- Job: lines up an indexing head with a slot of the machine table. Two are used, and they move between the head's foot and its back whenever the axis is changed.
- Head: a ground slot 16 mm wide and 4 mm deep, its mouth broken by 0.5 mm. In its floor is an M6 thread, 10 mm deep, on the slot's centre line.
- Table: a 16 mm T-slot to DIN 650, whose parallel neck is at least 12 mm deep. Nothing may stand out below the key.
- Load: up to 2 kN sideways if the holding bolts slip and one key takes it all.
- Coolant and chips; frequent handling.
- 1,200 a year.

The key has to slide into two slots of the same width and keep its size through years of moving. It is milled from C45, hardened to 45 HRC so that the table's edges don't bruise it, then ground to 15.98 mm, which leaves 0.02 mm in a 16 mm slot.

At 10 mm high, it sits 4 mm in the head and stands 6 mm into the table. It is 20 mm long, with 1 mm chamfers on the upright corners to lead it in; that leaves 18 mm of flat side. The slot's broken mouth and the key's own broken edge leave 4 − 0.5 − 0.3 = 3.2 mm of straight wall in the head, where 2 kN gives 2,000 / (18 × 3.2) = 35 MPa.

An M6 cap screw holds it. The 11 mm counterbore is 6.5 mm deep, so the 6 mm head stays 0.5 mm below the surface, with 3.5 mm of steel under it.

The edges round the two flat faces, the rims of the counterbore and the screw hole among them, are broken by 0.3 mm. Left sharp on a hardened and ground key, they can cut fingers, and they catch on the table's slot when the head is lowered.

The part in OpenSCAD (millimetres):

```openscad
// Key, drawn upside down: z = 0 lies on the floor of the head's slot, and the counterbore opens towards the table.

$fn = 96;

SCREW_HOLE = 6.6;  // M6 clearance
SCREW_HEAD = 10;
KEY_W = 16;
KEY_L = 20;
KEY_H = 10;
KEY_SEAT = 3.5;
KEY_PLAY = 0.02;
CHAMFER = 1;
EDGE = 0.3;  // break round both flat faces, for fingers and as a lead into the slots
eps = 0.01;

// Cuts down from z = 0.
module hole(d, depth) {
    translate([0, 0, -depth])
        cylinder(d = d, h = depth + eps);
}

module screw_seat(sunk, through) {
    hole(SCREW_HEAD + 1, sunk);
    hole(SCREW_HOLE, through);
}

// Breaks the rim of a hole at z = 0.
module break_rim(d) {
    translate([0, 0, -d / 2 - EDGE])
        cylinder(d1 = 0, d2 = d + 2 * (EDGE + eps), h = d / 2 + EDGE + eps);
}

module key_profile(l, w) {
    hull() {
        square([l - 2 * CHAMFER, w], center = true);
        square([l, w - 2 * CHAMFER], center = true);
    }
}

module key() {
    difference() {
        hull() {
            linear_extrude(KEY_H)
                offset(delta = -EDGE)
                    key_profile(KEY_L, KEY_W - KEY_PLAY);
            translate([0, 0, EDGE])
                linear_extrude(KEY_H - 2 * EDGE)
                    key_profile(KEY_L, KEY_W - KEY_PLAY);
        }
        translate([0, 0, KEY_H]) {
            screw_seat(KEY_H - KEY_SEAT, KEY_H + eps);
            break_rim(SCREW_HEAD + 1);
        }
        rotate([180, 0, 0])
            break_rim(SCREW_HOLE);
    }
}

key();
```
